Torque from a micro servo has to reach a solar panel without relying on glue, which hardly sticks to the servo's acetal horn. Design the piece that grips the horn's arm.

From the servo's axis:
- The arm is 1.5 mm thick. It tapers from 5.2 mm wide at the axis to 3.2 mm at 16.4 mm, then ends in a half round at 18 mm.
- The hub is 7.2 mm across.
- A wooden cleat, 10 mm wide, lies on the arm's outer face, clamped to the hub by the horn's centre screw, and runs to 21 mm. Your piece is glued to it, beside the arm.
- The servo's fixed collar lies 4.2 mm behind the arm's outer face.

Stall torque is 0.18 N m, in either direction. 20 a year, dry rooms.

A fork in the same layer as the arm carries the torque by plain contact in both directions. At stall, the arm presses near its tip with 180 N mm / 16.4 mm = 11 N, which wood takes easily.

The piece is laser-cut from 2 mm maple, like for like with the cleat it is glued to. It is thicker than the arm, so the arm bears over its full edge, and 2.2 mm stays free to the fixed collar.

It starts 4.5 mm from the axis, 0.9 mm clear of the hub, and ends with the cleat at 21 mm. At 10 mm wide it leaves tines of at least 2.5 mm. Past the arm's tip, 2.85 mm of wood joins them.

The cut-out follows the arm with 0.15 mm play a side. At the tip that is about half a degree, which a little hot glue takes up.

The part in CadQuery (millimetres):

```python
"""Fork cleat. It straddles the horn's arm, so that the torque doesn't hang on glue."""

import cadquery as cq

HORN_REACH = 18
HORN_ROOT_W, HORN_TIP_W = 5.2, 3.2
STICK_W, STICK_T, STICK_PLAY = 10, 2, 0.15
CLEAT_DEPTH = 21
FORK_START = 4.5


def horn_arm(play=0):
    """The outline of the horn's arm."""
    root, tip, far = HORN_ROOT_W / 2 + play, HORN_TIP_W / 2 + play, HORN_REACH - HORN_TIP_W / 2
    return (
        cq.Workplane("XY")
        .moveTo(0, -root)
        .lineTo(far, -tip)
        .threePointArc((far + tip, 0), (far, tip))
        .lineTo(0, root)
        .close()
    )


fork = (
    cq.Workplane("XY", origin=(FORK_START, 0, 0))
    .box(CLEAT_DEPTH - FORK_START, STICK_W, STICK_T, centered=(False, True, False))
    .cut(horn_arm(STICK_PLAY).extrude(STICK_T))
)

result = fork
```
